At each corner of a robot bench a narrow window turns round from the side guard, to keep elbows out of the arm's way while the class looks in.

- Frame: aluminium profile with a clear opening of 200 x 727 mm. A slot runs all round, 8.2 mm wide and 13 mm deep. In the middle of the foot rail a screw head stands in it, and leaves 7 mm free.
- Rubber glazing strip for 5 mm panes fills the slot's mouth, with 1 mm of rubber round the pane's edge. It is pushed onto the pane's edges before both slide in from above, and the top rail then closes the frame.
- A push of 100 N in the middle must neither break the pane nor free it.
- Room temperature from 10 to 35 °C; cleaned with water and mild soap.
- Each bench has four, so 240 a year.

Acrylic is clear, cheap and leaves the laser with a clean edge, so the pane needs no further work. The glazing strip sets 5 mm.

What remains is how far the pane goes into its slots. I let it reach in by 5.5 mm on every side, which makes it 211 x 738 mm. In the 13 mm slot that leaves room for the rubber and for growth: over 25 °C the long side changes by 738 x 0.00007 x 25 = 1.3 mm. Over the screw head in the foot rail only 7 - 5.5 = 1.5 mm remain, which is enough for the 1 mm of rubber; the pane stands on its strip there and grows upward, where the top rail's slot is free.

Under 100 N a strip 200 mm wide, spanning 200 mm, sees 5,000 / 833 = 6 MPa, about a tenth of what acrylic bears. It bows by some 2 mm, far too little to draw its edges out. The corners are rounded by 1 mm, so that they don't cut the rubber.

CAD program (FreeCAD, mm):

```python
"""Return pane."""

import FreeCAD as App
import Part
from FreeCAD import Vector

DECK, HEIGHT = 900, 1710
CELL = 40
GUARD_CAP, GUARD_RETURN = 3, 200
GUARD_POST = HEIGHT - DECK - GUARD_CAP
PANE_T = 5
PANE_REACH = 5.5

length = GUARD_RETURN + 2 * PANE_REACH
height = GUARD_POST - 2 * CELL + 2 * PANE_REACH
corner = 1

piece = Part.makeBox(length, height, PANE_T, Vector(-length / 2, -height / 2, 0))
upright = [e for e in piece.Edges if e.BoundBox.ZLength > PANE_T / 2]
piece = piece.makeFillet(corner, upright)

result = piece
Part.show(result)
```
